Background: a plastic sleeve presses on the top strand of each drive chain in a shuttle and turns as the chain runs. This pin is the sleeve's axle.

Measured from the side plate that carries the tensioner:
- The arm that holds the pin is 8 mm thick, lies against the plate, and has a 9.98 mm hole. Nothing may stand out of the arm's back.
- The sleeve has a 10.2 mm bore, is 16 mm outside and 43.5 mm long, and needs 0.5 mm of end float. The pin must also keep it from sliding off.
- A guard allows 54 mm in all.
- The chain must touch only the sleeve.
- Load: up to 250 N across the pin, as far as 37 mm from the arm.
- Eight per vehicle, 2,400 a year.

A headed pin does both jobs, axle and stop, without a circlip. The shank is 10 mm in diameter and 52 mm long: 8 mm in the arm, 43.5 mm for the sleeve and 0.5 mm of float. Pressed in flush, it grips the hole by 0.02 mm.

The head is 13 mm across and 1 mm thick. It overlaps the sleeve's bore by 1.4 mm all round, stays below the sleeve's 16 mm, so the chain cannot touch it, and ends 1 mm inside the guard's limit.

Bending is 250 N x 37 mm = 9.3 N·m, which makes 94 MPa in a 10 mm shank. C45 takes that easily. The pin is turned off the bar in light passes, and the shank is ground, since it needs both a true press fit and a smooth running surface. Small 0.3 mm chamfers lead it into the arm. Under the head the shank has a groove, 2 mm wide and 9.6 mm in diameter, where the grinding wheel runs out. The wheel can't reach into a sharp corner, and a radius of only 0.3 mm left there would take up as much as 0.3 mm of the sleeve's 0.5 mm of float. The groove's edge is broken, since the sleeve turns over it. It lies at the pin's free end, where there is next to no bending, so it doesn't weaken the pin.

The model, in FreeCAD:

```python
"""Tensioner dowel. Pressed in until it is flush with the back of the arm.

z = 0 is the underside of the head. The shank runs from there to the side plate, at z = 52.
"""

import FreeCAD as App
import Part
from FreeCAD import Vector

EDGE = 0.3
TENSIONER_DOWEL = (10, 52)
TENSIONER_HEAD = (13, 1)
TENSIONER_RELIEF = (9.6, 2)  # diameter and width of the grinding groove under the head; its edge is broken by 0.1, which is not drawn

dowel_r, dowel_end = TENSIONER_DOWEL[0] / 2, TENSIONER_DOWEL[1]
head_r, head_h = TENSIONER_HEAD[0] / 2, TENSIONER_HEAD[1]
relief_r, relief_w = TENSIONER_RELIEF[0] / 2, TENSIONER_RELIEF[1]

# Half section as (radius, z). Outer corners get a chamfer.
points = [
    (0, -head_h),
    (head_r - EDGE, -head_h),
    (head_r, -head_h + EDGE),
    (head_r, -EDGE),
    (head_r - EDGE, 0),
    (relief_r, 0),
    (relief_r, relief_w),
    (dowel_r, relief_w),
    (dowel_r, dowel_end - EDGE),
    (dowel_r - EDGE, dowel_end),
    (0, dowel_end),
]
half_section = Part.Face(Part.makePolygon([Vector(r, 0, z) for r, z in points + points[:1]]))

result = half_section.revolve(Vector(0, 0, 0), Vector(0, 0, 1), 360)
Part.show(result)
```
